- Shields the cable conduit that runs in an open channel up a robot's lower arm, and carries two clamps for a welding cable outside.
- Datum: the lower rear screw; x forward, z up the arm.
- Arm: flat land with M5 threads at (0, 0), (88, 20), (10, 208), (96, 208), (16, 315) and (101, 291).
- Channel between the screws: about 65 mm wide. The conduit, 36 mm thick, lies 2 mm below the land and leaves the channel at both ends.
- Cable brackets: 4 mm feet on M4 x 8 screws at (10, 34), (10, 46), (18, 251) and (18, 263). Allow 50 N on each cable, 33 mm above the cover.
- Spatter, and knocks from work being loaded.
- Needed: 1,500 a year.

With only 2 mm over the conduit, nothing may hang below the cover: no nuts, ribs or long screw tips. A flat 4 mm plate of S235 meets that. The bracket feet screw into M4 threads in the sheet itself, and their M4 x 8 screws end flush underneath.

The outline is a four-sided plate, laser-cut, that runs 8 mm or more past the screw centres. The six M5 screws pass through 5.5 mm holes. The longest stretch between them is 208 mm, which 4 mm steel spans without rattling.

The conduit emerges under both ends, so the laser's sharp edges are broken on the mill before powder coating. A folded or pressed cover would add stiffness that this span does not need.

The model, in CadQuery:

```python
"""Arm cover. x is forward and z up the arm, as in the brief, but the origin is not the lower rear screw: that lies at x -62, z 147.
The underside rests on the arm's land at y -152, and -Y is outward."""

import cadquery as cq

COVER_SHEET = 4
CLEAR = {3: 3.4, 4: 4.5, 5: 5.5, 6: 6.6, 8: 9, 10: 11, 12: 13.5, 16: 18}
CLAMP_FOOT_SCREWS = [(-44, -6), (-44, 6)]
ARM_CLAMPS = [(-8, 187), (0, 404)]  # x, z
ARM_CLAMP_FEET = [(x + u, z + v) for x, z in ARM_CLAMPS for u, v in CLAMP_FOOT_SCREWS]
ARM_LAND = -152
ARM_COVER = [(-71, 134), (35, 158), (48, 446), (-55, 474)]
ARM_COVER_CORNER = 5
ARM_COVER_SCREWS = [(-62, 147), (26, 167), (-52, 355), (34, 355), (-46, 462), (39, 438)]


def cover_plate(outline, corner, screws, threads=(), thread=4, thick=COVER_SHEET, screw=5):
    """A flat cover with its screw holes and tapped holes."""
    return (
        cq.Workplane("XZ", origin=(0, ARM_LAND, 0))
        .polyline(outline).close().extrude(thick)
        .edges("|Y").fillet(corner)
        .pushPoints(screws).circle(CLEAR[screw] / 2).cutThruAll()
        .pushPoints(threads).circle(thread / 2).cutThruAll()
    )


result = cover_plate(ARM_COVER, ARM_COVER_CORNER, ARM_COVER_SCREWS, ARM_CLAMP_FEET)
```
